A lifting rod, 35 mm thick, ends in a head 60 mm across that sits in a cage on top of a piston. This part closes the cage over the head, so that the rod lifts the piston against 4.5 kN of vacuum. The cage is 110 mm outside and 60.2 mm inside, with six M8 threads on an 86 mm circle. At the rod's shoulder a small cone swells to 36.9 mm. At the top of the stroke the part meets a bronze flange, 60 mm outside, on a guide body 62 mm across, and the head presses on it with 14 kN, most of which passes on into that flange. 80 a year, indoors.

The heavy load should pass straight through. Head and bronze flange are both 60 mm across, so a flat ring between them is simply pressed. From its 39 mm bore to 60 mm it has 1,630 mm² of bearing, and 14 kN makes 8.6 MPa. When centred, the bore clears the cone at the rod's shoulder by 1.1 mm a side. It needs that much, because only the screws place the ring, and their 9 mm holes let it sit 0.5 mm off centre, while the head has another 0.1 mm of play in the cage. That still leaves 0.5 mm. A 37.5 mm bore, with 0.3 mm a side, could overlap the cone by 0.3 mm and bear on it instead of flat on the head.

The screws only see the piston's 4.5 kN, about 0.75 kN each for six M8. Their heads, 13 mm across on the 86 mm circle, leave 5.5 mm round the guide body, which stands between them at full stroke.

Outside, the ring matches the cage's 110 mm, and it is 15 mm thick. S355 plate is ample. The laser cuts the blank, the bore is turned, and six 9 mm holes are drilled. Zinc plating keeps rust out of the cylinder.

CAD program (CadQuery, mm):

```python
"""Stop ring."""

import cadquery as cq

CLEAR = {2: 2.4, 3: 3.4, 4: 4.5, 5: 5.5, 6: 6.6, 8: 9, 10: 11}
CAGE_D = 110
STOP_RING_T, STOP_RING_BORE, STOP_BOLT_R = 15, 39, 43  # the bore clears the cone at the rod's shoulder, even off centre

stop = (
    cq.Workplane("XY")
    .circle(CAGE_D / 2)
    .circle(STOP_RING_BORE / 2)
    .extrude(STOP_RING_T)
    .faces(">Z")
    .workplane(origin=(0, 0, STOP_RING_T))
    .polarArray(STOP_BOLT_R, 0, 360, 6)
    .hole(CLEAR[8])
)

result = stop
```
